Please design a base plate for the mains switchgear and the air valve of a bench machine. Both are fitted to it outside the cabinet, and the unit then goes in from behind.

Datum is the middle of four M6 threads at (±82, ±62.5), y to the rear. They are in two bearers, 20 mm wide, whose bare seats must earth the plate. A steel bracket with the switchgear, 1.1 kg together, stands on a foot 150 mm wide from y = 6 to 33, and stays there for good. A hand on the breaker may push it forward with 50 N, 97 mm above the plate. The valve weighs 0.3 kg and is held from above by M4 screws at (2, -45) and (58, -45).

The mains cord rises left of x = -119, and an earth stud right of x = 105 must stay within reach from above; the rear cover is at y = 80. Dry workshop, 300 machines a year.

What loads this plate is the hand on the breaker: 50 N x 97 mm = 4.9 N·m. A sheet 190 mm wide and 1.5 mm thick has a section modulus of 190 x 1.5² / 6 = 71 mm³. Even if one side of the bracket took the whole moment, the stress would be 68 N/mm², about half of what DC01 steel stands before it yields. So the plate can stay flat, cut by laser in one operation.

It measures 190 x 163 mm and keeps clear of cord and earth stud. The 7 mm holes for the M6 screws allow for the tolerance of welded bearers.

The bracket never comes off, so it is spot-welded on and needs no holes. Both are then zinc plated together, which keeps the seats conductive for the earth.

For the valve there are two 5.4 mm holes with pressed-in M4 nuts. Beneath the sheet these nuts pass the front bearer with 3.5 mm to spare.

The part in build123d (millimetres):

```python
"""Mains plate."""

from build123d import *

SHEET = 1.5
LOOSE_M6 = 7
CORE_Y = 520
TONGUE = 50
LIMB = TONGUE / 2
CORE_W = 3 * TONGUE
CORE_BOLT_Y = (CORE_W - LIMB) / 2
PLATE_BACK = 595
PLATE_R = 3
MAINS_PLATE_X, MAINS_PLATE_W, MAINS_PLATE_FRONT, MAINS_PLATE_PITCH = -140, 190, 432, 164
VALVE_X = -110
VALVE_Y = 463
VALVE_SCREWS = [(-28, 12), (28, 12)]
CLINCH = {4: (5.4, 7.9), 5: (6.4, 8.7)}  # hole, body


def around(centre, offsets):
    return [(centre[0] + x, centre[1] + y) for x, y in offsets]


VALVE_HOLES = around((VALVE_X, VALVE_Y), VALVE_SCREWS)
middle = MAINS_PLATE_X
width = MAINS_PLATE_W
front = MAINS_PLATE_FRONT
pitch = MAINS_PLATE_PITCH
holes = [(CLINCH[4][0], VALVE_HOLES)]

with BuildPart() as plate:
    with BuildSketch():
        with Locations((0, (front + PLATE_BACK) / 2 - CORE_Y)):
            RectangleRounded(width, PLATE_BACK - front, PLATE_R)
        with GridLocations(pitch, 2 * CORE_BOLT_Y, 2, 2):
            Circle(LOOSE_M6 / 2, mode=Mode.SUBTRACT)
        for d, places in holes:
            with Locations(*[(x - middle, y - CORE_Y) for x, y in places]):
                Circle(d / 2, mode=Mode.SUBTRACT)
    extrude(amount=SHEET)

result = plate.part
```
